- Supports the end of a battery pack on a quadcopter's top plate; one pad at the front, one at the rear, lying across the craft.
- Strap slots begin 33.5 mm either side of the centre line, and the straps must run freely.
- At the rear there are 25 mm fore and aft between a vent and a row of screw holes. The front has more.
- Button-head screws on the plate stand 1.65 mm high and must not reach the pack.
- The two packs weigh 3 kg together and are strapped down. Rain and sun.
- Quantity: 1,200 a year.

Like any strip that only has to grip and cushion, this wants no tool beyond a cutting die: EPDM sheet, stuck to the plate. The thickness is 4 mm, which keeps the pack 2.35 mm clear of the screw heads.

Across the craft it measures 56 mm, so each end stops 5.5 mm short of a strap slot and a strap can't catch it. It is 13.5 mm deep at most, well inside the 25 mm at the rear. The middle is narrower, 9.5 mm. The outline is the same left and right; turned half round, the front pad becomes the rear one. All corners are rounded.

CAD program (CadQuery, mm):

```python
"""Cross pad."""

import cadquery as cq

PAD_T = 4
CROSS_PAD = [(22, 0, 2), (28, -7, 2), (28, -12, 1.5), (17, -13.5, 2), (11, -9.5, 2)]


def whole(half):
    """An outline from its right half."""
    return half + [(-x, y, r) for x, y, r in reversed(half)]


corners = whole(CROSS_PAD)
pad = cq.Workplane("XY").polyline([c[:2] for c in corners]).close().extrude(PAD_T)
for x, y, radius in corners:
    pad = pad.edges(cq.selectors.NearestToPointSelector((x, y, PAD_T / 2))).fillet(radius)

result = pad
```
